We need the outer end of a tubular drive shaft, 60 a year. The tube is 101.6 × 3 mm and its end is the datum. Going outward, a side plate with a 66 mm hole starts at 34 mm. Two self-aligning bearing units of 50 mm bore have their middles at 62 and 201 mm. A chain sprocket of 50 mm bore has its hub from 246 to 308 mm and its teeth at 300 mm. Its key is 14 × 9 × 56 mm, centred at 277 mm. The chain pulls across the shaft with up to 10.6 kN and takes up to 680 N m, at about 10 rpm in both directions. The joint to the tube should see little of the sprocket's bending. The end stands in damp air with ammonia.

The worst section is at the outer bearing. The sprocket's pull acts 99 mm beyond it, so the bending moment is 10.6 × 0.099 = 1.05 kN m. In a solid 50 mm shaft that is 86 MPa, with 28 MPa of torsion, which stainless 304 bar carries.

The journal therefore stays solid and at one diameter, 49.97 mm, through both bearings and the sprocket, to a tip at 310 mm. The bearings slide on from the end. As both sit on this piece, they take most of the bending before it reaches the tube.

A plug of 95.4 mm, 30 mm long, centres the journal in the tube. A 10 mm collar of the tube's own diameter gives the weld an even edge and stops well short of the side plate. I turn it from bar in two chuckings and mill the keyway 5.5 mm deep. The key then bears on the shaft with about 118 MPa at the peak.

The model, in CadQuery:

```python
"""Travel outer journal."""

import cadquery as cq

FIT = 0.03  # comes off each journal
KEYS = {30: (8, 7, 4, 50), 50: (14, 9, 5.5, 56), 60: (18, 11, 7, 80), 80: (22, 14, 9, 80)}  # DIN 6885 by shaft: width, height, depth in the shaft, length
TRAVEL_SHAFT = dict(d=50, tube=101.6, wall=3, ends=(290, 5750), span=(430, 5440), key=5717)
COLLAR, PLUG = 10, 30  # each journal stands in its tube


def turned(profile, keyway):
    """A turned piece from its half section (radius, z), with a keyway (shaft, middle) toward +x."""
    shaft, middle = keyway
    wide, high, deep, long = KEYS[shaft]
    piece = cq.Workplane("XZ").polyline(profile).close().revolve(360, (0, 0), (0, 1))
    key = (
        cq.Workplane("YZ")
        .workplane(offset=shaft / 2 - deep)
        .center(0, middle)
        .slot2D(long, wide, 90)
        .extrude(high)
    )
    return piece.cut(key)


def journal_profile(shaft, long):
    """z runs from the tube's end out to the journal's tip."""
    r, plug, tip = (shaft["d"] - FIT) / 2, shaft["tube"] / 2 - shaft["wall"] - 0.1, long
    return [(0, -PLUG), (plug - 1, -PLUG), (plug, 1 - PLUG), (plug, 0), (shaft["tube"] / 2, 0), (shaft["tube"] / 2, COLLAR), (r + 2, COLLAR), (r, COLLAR + 2), (r, tip - 1), (r - 1, tip), (0, tip)]


def outer_journal(shaft):
    return journal_profile(shaft, shaft["ends"][1] - shaft["span"][1]), (shaft["d"], shaft["key"] - shaft["span"][1])


result = turned(*outer_journal(TRAVEL_SHAFT))
```
